Forty of these a year keep the wheels of a track pulley apart. Each sits loose on a 17 mm shaft between two aluminium hubs of 28 mm diameter whose faces must stand 21.5 mm apart. It has to slide on from the shaft's end, over up to 177 mm. It turns with the shaft and carries no torque, but the belt can push the wheels sideways with up to the robot's weight, 221 N. Mud, stones and water pass through the open pulley around it.

Only the length matters to the pulley, so this is a plain bush, turned and parted from 6061 in one chucking. The hubs are aluminium too, so wet contact between them causes no galvanic corrosion.

The bore is 17.1 mm. That 0.1 mm over the shaft's nominal size lets the bush slide the full distance without jamming, and it needs no keyway because it drives nothing.

The outside is 22 mm, which keeps it inside the hubs' 28 mm and out of the way of falling stones. The section is π/4 × (22² − 17.1²) = 150 mm², so 221 N makes only 1.5 MPa. The wall of about 2.5 mm is there for a flat end face and safe handling, not for strength.

Chamfers of 0.3 mm on all four edges keep burrs from holding the faces apart.

The model, in build123d:

```python
"""Pulley tube."""

from build123d import *

ROW_W = 11
LEAD = 0.5
BOND = 0.1  # play of the loose bore over the shaft's nominal size
INNER_END_AT, OUTER_END_AT = 25, 139
END_DISH = 8
END_WEB = 3
END_W = END_DISH + END_WEB  # of rim and hub: the wheels nest, and the sprocket fills the lane between the outer two
TUBE_D, TUBE_L = 22, (OUTER_END_AT - INNER_END_AT - 2 * END_DISH - 4 * END_W - ROW_W) / 2  # the two spacers
SHAFT_SEAT_D = 17


def section(*corners):
    """Half the section of a turned piece. A corner is (radius, z), or (radius, z, chamfer)."""
    with BuildSketch(Plane.XZ) as half:
        with BuildLine():
            Polyline([c[:2] for c in corners], close=True)
        make_face()
        for r, z, size in (c for c in corners if len(c) == 3):
            chamfer(half.vertices().sort_by_distance((r, z))[0], size)
    return half.sketch


def bush_section(bore, outside, length, edge=LEAD):
    return section((bore / 2, 0, edge), (outside / 2, 0, edge), (outside / 2, length, edge), (bore / 2, length, edge))


def pulley_tube_section():
    return bush_section(SHAFT_SEAT_D + BOND, TUBE_D, TUBE_L, 0.3)


with BuildPart() as part:
    revolve(pulley_tube_section(), Axis.Z)

result = part.part
```
